A cabinet door must stop at 98 degrees, and its lower hinge needs backing. One piece under the doorway does both. Datum: x from the centre line, y rearward from the front seam, z up from the bench, mm.

It is spot-welded to the back of a thin front plate at y = 1.21, between a drawer opening that ends at z = 243 and a doorway that starts at 293. The chamber's walls are at x = ±196. The hinge's M4 studs come through at x = -148.5, z = 267 and 280, and need play to set the door.

A door stay slides on top, on a 0.8 mm nylon washer: the stay's underside is at z = 295, the washer's at 294.2. Its 3.94 mm pin runs along y = 17, from x = 119.8 with the door shut to 127.2 early in the swing, then back to -7.8, where it must stop. A hand forcing the door puts 160 N on the pin. The camera's view passes behind y = 27. Quantity: 1,500 a year.

The job needs an upright face for the hinge and a level one for the pin, so the rail is an angle: DC01, laser cut, bent once, spot-welded to the front plate and only then powder coated, together with it. I take 2.66 mm sheet. The stop's 160 N on a 3.94 mm pin is then 160/(3.94 x 2.66) = 15 MPa of bearing pressure, which won't mark the slot's end.

The level leg reaches back to y = 26, just short of the camera's view. The upright leg is 38 high and stays clear of the drawer's opening. At 388 long, the rail stiffens the whole strip of plate between the two openings and ends 2 mm from each wall.

The slot is 4.4 wide. Its left end touches the pin exactly at x = -7.8, so the blank itself sets the door's angle. Its right end leaves about 2 mm beyond the pin's furthest point, because the pin must never stop there. The hinge holes are 5.5 for M4 studs.

The part in build123d (millimetres):

```python
"""Sill rail. An angle under the doorway: it backs the lower hinge, and the end of its slot stops the stay."""

import math
from build123d import *

CUT = Mode.SUBTRACT
T = 1.21
THICK = 2.66
PIVOT = (-176, -44)
PIN_D = 4
HINGE_Z = (295, 465)
SWING = 98
WASHER = 0.8
STAY_AT = (-85, 7)
STAY_L = 205
STAY_Y = 17
SILL = (194, 26, 38)
SILL_TOP = HINGE_Z[0] - WASHER


def stay_x(angle):
    """Where the stay's pin stands in its slot, with the door open by an angle."""
    eye = Vector(PIVOT) + (Vector(STAY_AT) - Vector(PIVOT)).rotate(Axis.Z, -angle)
    return eye.X + math.sqrt(STAY_L**2 - (STAY_Y - eye.Y) ** 2)


def oblong(start, end, r):
    """A bar or slot with round ends about two points."""
    a, b = Vector(start), Vector(end)
    along = (b - a).normalized() * r
    across = Vector(0, 0, 1).cross(along)
    return [(p.X, p.Y, *corner) for p, corner in ((a - across, [0]), (b - across, [0]), (b + along, []), (b + across, [0]), (a + across, [0]), (a - along, []))]


def outline(points, grow=0):
    """A face through corners (x, y, radius); a point without a radius is the middle of an arc."""
    if sum(p[0] * q[1] - p[1] * q[0] for p, q in zip(points, points[1:] + points[:1])) < 0:
        points = points[:1] + points[:0:-1]
    ring = points + points[:1]
    wire = Wire([Edge.make_line(p[:2], q[:2]) if len(q) == 3 else Edge.make_three_point_arc(p[:2], q, ring[k + 2][:2])
                 for k, (p, q) in enumerate(zip(ring, ring[1:])) if len(p) == 3])
    face = Face(wire.offset_2d(grow, Kind.INTERSECTION) if grow else wire)
    for x, y, r in (p for p in points if len(p) == 3 and p[2]):
        face = face.fillet_2d(r + grow, [face.vertices().sort_by_distance((x, y, 0))[0]])
    return face


def slab(points, z0, z1, plane=Plane.XY, grow=0):
    return Solid.extrude(plane.offset(z0) * outline(points, grow), plane.z_dir * (z1 - z0))


def holes(places, d, long=16):
    return [p * Solid.make_cylinder(d / 2, long, Plane.XY.offset(-long / 2)) for p in places]


def strip(path, z0, z1, plane, t=T):
    """Sheet bent along a path, with the metal on its left, from z0 to z1 across."""
    ways = [(Vector(q) - Vector(p)).normalized() for p, q in zip(path, path[1:])]
    near, far = [], []
    for p, a, b in zip(path, ways[:1] + ways, ways + ways[-1:]):
        turn, out = a.cross(b).Z, Vector(p) + Vector(0, 0, 1).cross(a + b) * t / (1 + a.dot(b))
        near.append((*p, 0 if a is b else 2 * t if turn > 0 else t))
        far.append((out.X, out.Y, 0 if a is b else t if turn > 0 else 2 * t))
    return slab(near + far[::-1], z0, z1, plane)


def sheet(parts, *cuts):
    """One blank: its panels and flanges, less the openings and holes."""
    with BuildPart() as part:
        add(parts)
        for cut in cuts:
            add(cut, mode=CUT)
    return part.part


def clear(*names, d=4.5):
    return holes([p for name in names for p in PLACES[name]], d, 14)


def hinge_holes():
    # PLACES also needs the two studs' places: "Hinge washer": [Pos(-148.5, 3.87, z) * Rot(-90, 0, 0) for z in (280, 267)]
    return clear("Hinge washer", d=5.5)  # wide, so that the door's gaps can be set


PIN_R = PIN_D / 2 - 0.03
P = PLACES = {name: [Pos()] for name in ("Plinth", "Socket panel", "Deck", "Front plate", "Right wall", "Left wall", "Roof", "Back plate", "Slider guide", "Mast", "Camera arm",
                                         "Camera channel", "Door plate", "Tray", "Drawer plate", "Cover", "Reflector", "UV glass", "Glass frame", "Glass pad", "Glass joint",
                                         "Sill rail", "Jamb plate", "Stay", "Stay bracket", "Front bead", "Rear bead", "Floor bead")}

(half, deep, high), r = SILL, PIN_D / 2 + 0.2
slot = oblong((stay_x(SWING) + r - PIN_R, STAY_Y), (max(map(stay_x, range(SWING))) + 2, STAY_Y), r)

result = sheet(strip([(deep, SILL_TOP), (T, SILL_TOP), (T, SILL_TOP - high)], -half, half, Plane.YZ, THICK), slab(slot, SILL_TOP - THICK, SILL_TOP), hinge_holes())
```
